If a robot's swing overruns, something under its turret must strike a buffer on the base and hold while the buffer's own pin bends.

Datum is the turret's flat iron underside. The striking piece sits 322 mm from the turning axis, in a boss that allows 65 mm of depth. The buffer is 60 mm across and reaches from 4 to 40 mm below the underside. At least 20 mm of its height must be struck. Under the striking piece's path, the rest of the base begins 73 mm below.

The blow comes from either side and reaches 100 kN. The piece must come through it straight and stay in place, as it is not meant to be replaced. It works in wet dust. Yearly need: 200.

Blows from both sides suit a round pin, which needs no alignment but for its vent groove, set by eye. I turn it from tempered 42CrMo4 bar, 40 mm across and 80 mm long.

It stands out 27 mm, so it overlaps the buffer by 23 mm, or 22 without its end chamfer. The force acts about 15.5 mm below the underside. At 100 kN the root sees 100,000 x 15.5/6,283 = 247 MPa in bending, well below the yield of tempered bar, so the buffer's pin gives way first.

The other 53 mm sit in the turret. The dog is ground 0.05 mm over the 40 mm bore and pressed in. That holds it without a screw that blows could loosen. But the bore is blind, and a plain pin traps air in it, which resists the press and can push the pin back out. So I mill a groove 2 mm wide and 1 mm deep along the dog's side, over 55 mm from its upper end. Its last 2 mm stay open below the underside, clear of the buffer; sealant closes them after pressing. The groove faces straight away from the turning axis, where a blow from either side puts no bending stress on it. A 2 mm chamfer leads it into the bore, and the striking end has 1 mm. Blackening gives the bare end some protection.

CAD program (build123d, mm):

```python
"""Stop dog. z = 0 is its upper end, 53 mm inside the turret; z points down, to the end that strikes."""

import math
from collections import namedtuple
from build123d import *

LEAD_IN = 0.8
PRESS = 0.05
PITCH = {3: 0.5, 4: 0.7, 5: 0.8, 6: 1, 8: 1.25, 10: 1.5, 12: 1.75, 16: 2, 20: 2.5}
DRILL_POINT = 0.6  # the slope of a cone of 118 degrees
STOP_DOG = (40, 80, 53)
STOP_DOG_VENT = (2, 1, 55)  # width, depth and length of the groove that lets the air out of the blind bore


def turned(profile):
    """A solid of revolution about z, from (radius, z) corners."""
    with BuildPart() as part:
        with BuildSketch(Plane.XZ):
            Polygon(*profile, align=None)
        revolve(axis=Axis.Z)
    return part.part


def stepped(steps, low=LEAD_IN, high=LEAD_IN, way=1):
    """(radius, z) corners of (diameter, from, to) steps, with a lead-in at each end and on each step's edge; way is -1 for a bore."""
    corners = []
    for k, (d, a, b) in enumerate(steps):
        below = low if k == 0 else 0.5 * (way * (d - steps[k - 1][0]) > 2)
        above = high if k == len(steps) - 1 else 0.5 * (way * (d - steps[k + 1][0]) > 2)
        corners += [(d / 2 - way * below, a), (d / 2, a + below)] if below else [(d / 2, a)]
        corners += [(d / 2, b - above), (d / 2 - way * above, b)] if above else [(d / 2, b)]
    return corners


Round = namedtuple("Round", "outside inside holes", defaults=((), ()))  # a turned piece: corners of its outside and of its bore, both with z rising


def tap_drill(holes):
    """Core diameter and drilled depth of a threaded hole."""
    pitch = holes.pitch or PITCH[holes.d]
    return round(holes.d - pitch, 1), holes.depth + math.ceil(2 * pitch)


def drill(*patterns):
    """Cuts patterns of holes in the part that is being built."""
    for holes in patterns:
        r, deep = holes.d / 2, holes.depth
        if holes.kind == "tapped":
            core, drilled = tap_drill(holes)
            profile = [(r, 1), (r, -deep), (core / 2, -deep), (core / 2, -drilled)]
        elif holes.kind == "reamed":
            profile = [(r + 0.5, 1), (r + 0.5, 0), (r, -0.5), (r, -deep)]
        elif holes.kind == "pointed":
            profile = [(r, 1), (r, -deep), (1, -deep - DRILL_POINT * (r - 1))]
        else:
            profile = [(r, 1), (r, -deep)]
        tool = turned([(0, 1), *profile, (0, profile[-1][1])])
        with Locations(*holes.places):
            add(tool, mode=Mode.SUBTRACT)


STOP_DOG_SHAPE = Round(stepped([(STOP_DOG[0] + PRESS, 0, STOP_DOG[1])], 2, 1))
shape = STOP_DOG_SHAPE

inside = shape.inside or [(0, shape.outside[0][1]), (0, shape.outside[-1][1])]
with BuildPart() as part:
    with BuildSketch(Plane.XZ):
        Polygon(*shape.outside, *inside[::-1], align=None)
    revolve(axis=Axis.Z)
    drill(*shape.holes)
    wide, deep, long = STOP_DOG_VENT
    with BuildSketch(Plane.YZ.offset((STOP_DOG[0] + PRESS) / 2 - deep)):  # on +x, which faces away from the turning axis
        SlotOverall(2 * long, wide, rotation=90)  # half of it lies beyond the upper end
    extrude(amount=2 * deep, dir=(1, 0, 0), mode=Mode.SUBTRACT)

result = part.part
```
